On top of each side mast of a drone stands a satellite antenna that is screwed on by hand. This part carries it and its connector.

- Below: a hollow, upward-facing mast head, 26.5 mm outside and 23.3 mm inside.
- Above: the antenna, 24 mm across, 59.5 mm tall, 17 g. A hollow in its foot, 9.6 mm across and 2.2 mm deep, takes the connector's nut; its thread starts there.
- Connector: an SMA jack from below, with a 6.35 mm thread 8.5 mm long and a hexagon 8 mm across flats, 2 mm thick. Its nut is 1.8 mm thick.
- The jack must not turn when the antenna is screwed on, for its cable is out of reach.
- The antenna should not sway on its connector alone.
- Vibration from four rotors; outdoors, dry.
- 300 are needed a year.

The jack's short thread sets the floor: at 1.5 mm, 7 mm of thread stand above it, and 4.8 mm of that engage the antenna beyond its hollow.

Under the floor, a round collar with a hexagonal pocket of 8.3 mm grips the jack, so no spanner is needed inside the mast. Above it, a wall 16.5 mm high surrounds the antenna's foot with 0.2 mm of play and takes the sway off the connector.

The outside is 26.5 mm, flush with the mast head. A ring 23 mm across and 5 mm long enters the head's bore and leaves a gap for adhesive; a chamfer leads it in.

Pocket, thin wall and ring in one small piece suit powder printing in PA12, which needs no tooling. It is printed upright.

The part in build123d (millimetres):

```python
"""Antenna cup."""

from build123d import *

BOND, LEAD_IN = 0.3, 0.4  # play of a printed seat and the chamfer at its mouth
WALL = 1.6
PANEL_T = 1.5
SMA_M = 6.35
SMA_FLATS = 8
ELBOW_D = 26.5
CUP_H = 18
CUP_SPIGOT = 5
GNSS_D = 24
SMA_POCKET = (12.5, 2)
CUT = Mode.SUBTRACT


def outline(points, plane=Plane.XZ):
    """A sketch of straight sides; a third number rounds that corner. On XZ it is the half section of a turned shape."""
    with BuildSketch() as flat:
        with BuildLine():
            Polyline(*[p[:2] for p in points], close=True)
        make_face()
        for p in points:
            if len(p) > 2:
                fillet(flat.vertices().sort_by_distance((*p[:2], 0))[0], p[2])
    return plane * flat.sketch


r, spigot, hole = ELBOW_D / 2, ELBOW_D / 2 - WALL - BOND / 2, (SMA_M + BOND) / 2
with BuildPart() as cup:
    revolve(outline([(hole, 0), (spigot - 1.2, 0), (spigot - 1.2, -CUP_SPIGOT), (spigot - LEAD_IN, -CUP_SPIGOT), (spigot, LEAD_IN - CUP_SPIGOT), (spigot, 0), (r - 0.4, 0),
            (r, 0.4), (r, CUP_H),
                     (GNSS_D / 2 + 0.45, CUP_H), (GNSS_D / 2 + 0.2, CUP_H - LEAD_IN), (GNSS_D / 2 + 0.2, PANEL_T), (hole, PANEL_T)]), Axis.Z)
    with BuildSketch():
        Circle(SMA_POCKET[0] / 2)
        RegularPolygon((SMA_FLATS + BOND) / 2, 6, major_radius=False, mode=CUT)
    extrude(amount=-SMA_POCKET[1])

result = cup.part
```
